- A thin plastic drone body has a flat rim round its top opening. This part props the rim from below, midway between two arms, so that the lid's seal doesn't bend it down.
- Datum: the body's centre axis and the arms' plane.
- Above: the rim's underside at height 51 mm; the seal presses on the rim between radius 164.5 and 172, but further in at the nose.
- Below: the body's inner wall, a bowl curved on 81.1 mm about a point at radius 118.4 and height 26.6. Moulded walls vary by some tenths of a millimetre.
- The seal's whole push is about 120 N, shared by six props.
- At the rear one, thin leads must pass through it to a button and a lamp in the wall behind.
- It goes in by hand through the 304 mm opening.
- Needed: 1200 a year. Dry.

Each prop bears only 20 N, so it should be light, and it must suit a wall that is never quite where it was drawn. I rout it from 2 mm phenolic laminate, which is stiff enough and bonds well.

It is a flat plate standing upright at radius 167.5 to 169.5, right under the seal everywhere but at the nose. Its height is 86.4 mm: the bowl's surface lies at −35.4 under the outer lower corners, and the rim at 51. The foot is straight, so only those corners touch the slope. The plate is pushed up the slope until it wedges, which takes up the wall's scatter, and is then glued.

The body is 40 mm wide. A head 48 mm wide and 8 mm high spreads the push under the rim. Three windows of 28 x 20 mm leave rails and rungs 6 to 7 mm wide; they save mass, and let the leads through at the rear.

The part in OpenSCAD (millimetres):

```openscad
// Ladder bracket. Props the rim on the bowl between two arms. It is pushed up
// the bowl's slope until it wedges, which takes up the wall's scatter. y runs up
// from the arms' plane, and z outward from radius 167.5.

$fn = 96;

HULL_WALL = 1.5;
HULL_R = 190;
FLOOR = -56;
BILGE_R = 45;
BOWL_R = BILGE_R + (-FLOOR - BILGE_R) / (1 - cos(45));
FLOOR_R = HULL_R - BILGE_R - (BOWL_R - BILGE_R) * sin(45);
RIM = 52.5;
PLATE_T = 2;
CORNER_R = 2;
UNDER_RIM = RIM - HULL_WALL;
LADDER_R = 167.5;
LADDER_W = 40;
LADDER_HEAD = 48;

// Height of the inside of the hull's bowl at that distance from the centre.
function bowl_height(radius) =
    FLOOR + BOWL_R - sqrt(pow(BOWL_R - HULL_WALL, 2) - pow(radius - FLOOR_R, 2));

foot = bowl_height(norm([LADDER_R + PLATE_T, LADDER_W / 2]));

module rounded_rectangle(width, height, r) {
    offset(r = r)
        square([width - 2 * r, height - 2 * r], center = true);
}

module outline() {
    offset(r = -CORNER_R) offset(delta = CORNER_R) {
        translate([-LADDER_W / 2, foot])
            square([LADDER_W, UNDER_RIM - foot]);
        translate([-LADDER_HEAD / 2, UNDER_RIM - 8])
            square([LADDER_HEAD, 8]);
    }
}

module ladder() {
    linear_extrude(PLATE_T)
        difference() {
            outline();
            for (y = [-26, 0, 26])
                translate([0, (foot + UNDER_RIM) / 2 + y])
                    rounded_rectangle(LADDER_W - 12, 20, CORNER_R);
        }
}

ladder();
```
